Under the nose of a line-following robot, a steered head carries the driven wheel and the sensors. This plate is the head's top, made twice a year. Measure from the steering axis, x to the rear. Above it, a cemented spacing disc of 3 mm polystyrene joins it to a servo horn with four 2.2 mm tapping screws on a 15 mm circle, two on each axis. A screwdriver must reach the horn's centre screw from below. A gearbox lies flat against the underside from y = -14 to -36, with M4 studs at (-12, -22.5) and (27, -22.5), each in a brass sleeve 5 mm across and 3 mm long that takes the nut's pressure. Two ribs of 3 mm polystyrene sheet meet the underside at y = ±36.5, ahead of x = 0. The wheel, on the steering axis, can push up with 53 N. Stay within 60 mm of the axis.

The ribs and disc are polystyrene, so HIPS sheet lets both be cemented on. It is 3 mm thick to match the stud sleeves, whose ends then carry the nuts while the plastic stays free of preload.

The wheel's push reaches the plate at the gearbox's near edge, 14 mm from the axis: 53 N x 14 mm = 0.74 N m. Across 60 x 3 mm that is about 8 MPa. The load spreads from a small disc, so the real peak is higher, but HIPS has room for it.

The plate is 60 x 80 mm, enough to hold both studs and reach both ribs. I rout it underside up, with rib grooves 3.2 wide and 1 deep that run out through the front edge, as the ribs do. The sleeve holes are 5.05 mm, so the sleeves also locate the gearbox. The horn's screws get 1.7 mm pilots, and a 7 mm centre hole passes the driver.

The model, in CadQuery:

```python
"""Head plate."""

import math
import cadquery as cq

SHEET = 3
GROOVE_W, GROOVE_DEPTH = 3.2, 1  # housed and glued joints
SLEEVE_HOLE = 5.05
DECK_TOP = 80
DECK_UNDER = DECK_TOP - SHEET
SERVO_GEAR_SIDE = 10
SERVO_COLLAR_H = 1.6
SPLINE_H = 3.8
SPLINE_END = SERVO_GEAR_SIDE + SERVO_COLLAR_H + SPLINE_H
HORN_FLOOR = 1.2
HORN_FACE = SPLINE_END + HORN_FLOOR
HORN_CIRCLE = 15  # four screws
HORN_ACCESS = 7  # for the centre screw
TAPPING_PILOT = 1.7
HEAD_TOP = DECK_UNDER - HORN_FACE - SHEET
HEAD_UNDER = HEAD_TOP - SHEET
HEAD_FRONT, HEAD_HALF, HEAD_CORNER_R = -25, 40, 4
HEAD_REAR = 35
HEAD_BOLT_Y = -22.5
HEAD_BOLT_X = (-12, 27)
RIB_Y = 36.5
RIB_HEEL = -62
RIB_BELLY_R = 80
PLATE_TOP = 27
RIB_H = HEAD_UNDER - PLATE_TOP + 2 * GROOVE_DEPTH
RIB_TAIL = RIB_HEEL + math.sqrt(RIB_BELLY_R**2 - (RIB_BELLY_R - RIB_H) ** 2)
GROOVE_RUNOUT = 5


def grooves(x0, x1, y):
    """A left and a right groove for pieces of sheet that stand from x0 to x1."""
    return (
        cq.Workplane("XY")
        .pushPoints([((x0 + x1) / 2, -y), ((x0 + x1) / 2, y)])
        .slot2D(x1 - x0 + GROOVE_W, GROOVE_W)
        .extrude(GROOVE_DEPTH)
    )


plate = (
    cq.Workplane("XY")
    .center((HEAD_FRONT + HEAD_REAR) / 2, 0)
    .rect(HEAD_REAR - HEAD_FRONT, 2 * HEAD_HALF)
    .extrude(SHEET)
    .edges("|Z")
    .fillet(HEAD_CORNER_R)
    .faces(">Z")
    .workplane(origin=(0, 0, 0))
    .hole(HORN_ACCESS)
    .polarArray(HORN_CIRCLE / 2, 0, 360, 4)
    .hole(TAPPING_PILOT)
    .pushPoints([(x, HEAD_BOLT_Y) for x in HEAD_BOLT_X])
    .hole(SLEEVE_HOLE)
    .cut(grooves(HEAD_FRONT - GROOVE_RUNOUT, RIB_TAIL, RIB_Y))
)

result = plate
```
